- Turns one of four lifting screws in step with the others, and passes the load on that screw down to its bearing.
- Screw: 20 mm journal under a 30 mm shoulder. The key is 6 mm wide and 16 mm long with round ends, and stands 2.5 mm proud.
- Bearing: a thrust washer of 20 x 35 mm, 20 mm below the shoulder. A fixed collar round it ends 0.5 mm below the washer's top.
- Driving gear: 140 teeth, module 2, 20° pressure angle, 20 mm wide, level with the space between shoulder and washer. Centre distance is 180 mm.
- Loads: 3.5 kN downwards in a laden stop; 32 N·m if one screw takes the whole peak drive.
- The screw's lead is 5 mm. The four nuts are levelled by choosing the tooth at which each gear is dropped in, to 0.15 mm.
- 800 a year, greased, at 150 rpm.

Forty teeth of module 2 fill the 180 mm centre distance. They also settle the levelling: one tooth is 9°, which moves a nut by 5 / 40 = 0.125 mm.

The gear is a plain disc 20 mm wide, with no hub, because it is also the spacer between the screw's shoulder and the thrust washer. The shoulder bears on about 340 mm² of its face, so 3.5 kN gives 10 MPa. The flat underside runs 0.5 mm above the fixed collar, which keeps dirt out of the bearing.

It is turned and hobbed from 16MnCr5, broached, case-hardened and ground in its 20 mm bore. At 32 N·m the teeth carry 800 N. The key presses on its slot with 3,200 N over 25 mm², or 128 MPa, which the hardened steel takes easily. A 0.6 mm chamfer at each end of the bore helps it over the journal.

CAD program (CadQuery, mm):

```python
"""Screw gear."""

import math
import cadquery as cq

B6004 = (20, 42, 12)
LIFT_MODULE = 2
GEAR_TEETH = 40
BACKLASH = 0.15
GEAR_W = 20
KEY_W = 6
KEY_CLEAR = 2.8
LEAD_IN = 0.6


def polar(r, angle):
    return (r * math.cos(math.radians(angle)), r * math.sin(math.radians(angle)))


def toothed(module, teeth):
    """Outline of a 20 degree involute spur gear with a tooth on +x."""
    pitch, pressure = module * teeth / 2, math.radians(20)
    base, tip, root = pitch * math.cos(pressure), pitch + module, pitch - 1.25 * module
    involute = lambda r: math.tan(a := math.acos(min(base / r, 1))) - a
    half = lambda r: math.degrees((math.pi * module - 2 * BACKLASH) / (4 * pitch) + involute(pitch) - involute(r))
    start = max(base, root)
    middle = (start + tip) / 2
    outline = cq.Workplane("XY").moveTo(*polar(root, -half(start)))
    for k in range(teeth):
        a, b = 360 * k / teeth, 360 * (k + 1) / teeth
        if start > root:
            outline = outline.lineTo(*polar(start, a - half(start)))
        outline = (
            outline
            .threePointArc(polar(middle, a - half(middle)), polar(tip, a - half(tip)))
            .threePointArc(polar(tip, a), polar(tip, a + half(tip)))
            .threePointArc(polar(middle, a + half(middle)), polar(start, a + half(start)))
        )
        if start > root:
            outline = outline.lineTo(*polar(root, a + half(start)))
        outline = outline.threePointArc(polar(root, (a + b) / 2), polar(root, b - half(start)))
    return outline.close()


def keyed_gear(module, teeth, width, bore, key_w, key_clear):
    keyway = cq.Workplane("XY").box(bore / 2 + key_clear, key_w, width, centered=(False, True, False))
    return (
        toothed(module, teeth)
        .extrude(width)
        .faces(">Z")
        .workplane(origin=(0, 0, 0))
        .hole(bore)
        .edges(cq.selectors.BoxSelector((-1, -1, -1), (1, 1, width + 1)))
        .chamfer(LEAD_IN)
        .cut(keyway)
    )


SCREW_GEAR = (LIFT_MODULE, GEAR_TEETH, GEAR_W, B6004[0], KEY_W, KEY_CLEAR)

result = keyed_gear(*SCREW_GEAR)
```
